Where a drone's folding arm meets its hinge, the motor's leads run out of a metal tube, through a metal housing and past the hinge pin. They bend by 85° each time the arm folds, and must never touch a metal edge.

Measured inboard from the tube's end, along its axis:
- the tube is 30 mm outside and 28 mm inside, with a sawn end;
- the housing's 30.1 mm bore ends in a shoulder at 1 mm, then goes on at 25 mm diameter;
- at 4 mm that bore breaks into an open throat, with a sharp edge;
- the 8 mm pin crosses at 15 mm.

Two leads of 3.4 mm and one of 1.8 mm pass through. The guard must stay put without glue, and the tube is pushed in after it. Wet; 960 a year.

There are two edges to cover, the tube's sawn end and the rim of the throat, and 1 mm of space between tube and shoulder that can hold something. So the guard is a sleeve with a flange. The flange, 29.6 mm across and 1 mm thick, is trapped in that space by the tube and covers its cut end.

The sleeve is 24.6 mm outside, an easy fit in the 25 mm bore, and 21 mm inside, ample for three leads. It reaches 7.5 mm inboard. That is 3.5 mm past the sharp rim, and still 3.5 mm short of the pin's surface. The edges that the leads bend over are rounded to 0.85 mm.

PA12 is smooth enough for the leads' jackets and isn't harmed by water. Printed from powder, standing on its flange, the guard needs no tool.

The model, in build123d:

```python
"""Wire guard. The tube's end is at z = 0, and inboard is -z. KNUCKLE_BORE_X (the tube's end) and GUARD_NOSE (the sleeve's end) are measured from the pin's axis."""

from build123d import *

KNUCKLE_BORE_X = 15
GUARD_NOSE, GUARD_BORE, GUARD_T = 7.5, 21, 1
TUBE_D = 30
WIRE_BORE = 25


def near(shapes, points):
    """Those vertices or edges that lie nearest to the points."""
    return [min(shapes, key=lambda s: (s.center() - Vector(p)).length) for p in points]


inside, outside, flange, nose = GUARD_BORE / 2, WIRE_BORE / 2 - 0.2, TUBE_D / 2 - 0.2, GUARD_NOSE - KNUCKLE_BORE_X
with BuildPart() as guard:
    with BuildSketch(Plane.XZ) as section:
        Polygon((inside, nose), (outside, nose), (outside, -GUARD_T), (flange, -GUARD_T), (flange, 0), (inside, 0), align=None)
        fillet(near(section.vertices(), [(inside, nose), (outside, nose), (inside, 0)]), 0.85)
    revolve(axis=Axis.Z)

result = guard.part
```
